- Holds the end of a fixed gear pin in the glass-filled nylon case of a servo.
- Pin: hardened steel, 1.99 mm, pushed in by hand at assembly.
- Seat in the case: a blind bore, 3 mm across and 1.8 mm deep.
- A steel gear turns on the pin and may rub on the end face; it must never reach the nylon.
- Worst load: about 145 N across the pin when the servo stalls.
- The position of the pin sets the gear mesh, so the hole must not wear oval.
- Three in each servo, 180,000 a year.

Straight in the nylon, the pin would press on about 2 x 1.8 mm, or 145 / 3.6 = 40 MPa, and reversing loads would work the hole oval. A bush 3.04 mm across spreads the same load over 3 x 1.8 mm: 27 MPa.

It is 2 mm long in a seat 1.8 mm deep, so it stands 0.2 mm proud, and the gear rubs on brass. The 2 mm bore is reamed, which lets the 1.99 mm pin slide in with little play. All edges have a 0.1 mm chamfer, so either end can go in first.

The outside is 0.04 mm over the seat and knurled to bite into the plastic. A bar lathe turns, knurls, reams and parts it off, and free-cutting brass is good for that at 180,000 a year.

The model, in OpenSCAD:

```openscad
// Pin bush. Its outside is knurled to bite into the plastic.

$fn = 96;

PIN_BORE = 2;
BUSH_D = 3;
BUSH_L = 2;
EDGE = 0.1;
BUSH_FIT = 0.04;
eps = 0.01;

// A through bore from z = 0, chamfered at both mouths.
module bored(diameter, length) {
    radius = diameter / 2;
    rotate_extrude()
        polygon([
            [0, -eps],
            [radius + EDGE, -eps],
            [radius + EDGE, 0],
            [radius, EDGE],
            [radius, length - EDGE],
            [radius + EDGE, length],
            [radius + EDGE, length + eps],
            [0, length + eps]
        ]);
}

// A cylinder from z = 0, chamfered at both ends.
module chamfered_cylinder(radius, length) {
    rotate_extrude()
        polygon([
            [0, 0],
            [radius - EDGE, 0],
            [radius, EDGE],
            [radius, length - EDGE],
            [radius - EDGE, length],
            [0, length]
        ]);
}

difference() {
    chamfered_cylinder((BUSH_D + BUSH_FIT) / 2, BUSH_L);
    bored(PIN_BORE, BUSH_L);
}
```
